Please design the mount between a drone motor and its plastic pod. The datum is the motor's mounting face, z up, x outward along the arm.

The motor hangs below on four M3 screws, on a 25 mm circle at 45 degrees to x. Three M2.5 screws hold the mount in the pod, at (29, 0), (−33, 14) and (−33, −14). At each one it is clamped between a brass insert at z 0 and a 4 mm metal sleeve at z 7, and no plastic may carry that preload. A speed controller, 32 x 20 x 6 mm, is taped on top, centred at x 3, and should lose its heat through the mount. Bosses above it come down to z 10.5. Thrust is 20 N upward along the motor's axis. 160 a year.

Heat and clamping both ask for metal, so I mill it from 6061 plate, posts up, and then face it from below.

The height is tight. With a 6 mm controller under bosses at 10.5 mm, the plate can be 4.5 mm at most, and I take 4. The motor screws are countersunk flush so that the controller lies flat on its tape.

A 35 mm disc covers the motor's screw circle. From it three arms, 5.4 mm wide, run to the pod screws, and each ends in a post that rises to z 7. Insert, post and sleeve then form one metal column under each screw.

The outer arm works hardest. It takes 20 × 33/62 = 10.6 N at 11.5 mm from the disc, which is 122 N mm on a 14.4 mm³ section, or 8.5 MPa. The arms could be thinner for strength, but keeping them at the disc's thickness saves a cut. Fillets of 3.5 mm blend them into the disc.

The part in OpenSCAD (millimetres):

```openscad
// Motor seat.

$fn = 96;
eps = 0.01;

// M2.5 pod bolts and M3 motor screws
POD_CLEAR = 2.9;
MOTOR_CLEAR = 3.4;
MOTOR_SUNK_HEAD = 6.72;
POD_BOLTS = [[29, 0], [-33, 14], [-33, -14]];
SEAT_Z = -7;
SEAT_T = 4;
SEAT_D = 35;
SEAT_BORE = 10;
SEAT_POST_D = 5.4;
SEAT_FILLET = 3.5;
MOTOR_PCD = 25;

// A point of the plan at that angle from the y axis, toward x.
function polar(r, degrees) = [r * sin(degrees), r * cos(degrees)];

MOTOR_SCREWS = [for (k = [0:3]) polar(MOTOR_PCD / 2, 45 + 90 * k)];

// A bar with round ends from a to b.
module link(a, b, width) {
    hull()
        for (p = [a, b])
            translate(p) circle(d = width);
}

// A countersunk clearance hole, down from z = 0.
module sunk(head_d, hole_d, length) {
    depth = (head_d - hole_d) / 2;
    translate([0, 0, -length - eps])
        cylinder(d = hole_d, h = length + 2 * eps);
    translate([0, 0, -depth])
        cylinder(r1 = hole_d / 2, r2 = head_d / 2 + eps, h = depth + eps);
}

module seat_plan() {
    offset(r = -SEAT_FILLET) offset(delta = SEAT_FILLET) {
        circle(d = SEAT_D);
        for (bolt = POD_BOLTS)
            link([0, 0], bolt, SEAT_POST_D);
    }
}

difference() {
    union() {
        linear_extrude(SEAT_T) seat_plan();
        for (p = POD_BOLTS)
            translate(p) cylinder(d = SEAT_POST_D, h = -SEAT_Z);
    }
    for (p = POD_BOLTS)
        translate([p[0], p[1], -eps])
            cylinder(d = POD_CLEAR, h = -SEAT_Z + 2 * eps);
    translate([0, 0, -eps])
        cylinder(d = SEAT_BORE, h = SEAT_T + 2 * eps);
    for (p = MOTOR_SCREWS)
        translate([p[0], p[1], SEAT_T])
            sunk(MOTOR_SUNK_HEAD, MOTOR_CLEAR, SEAT_T);
}
```
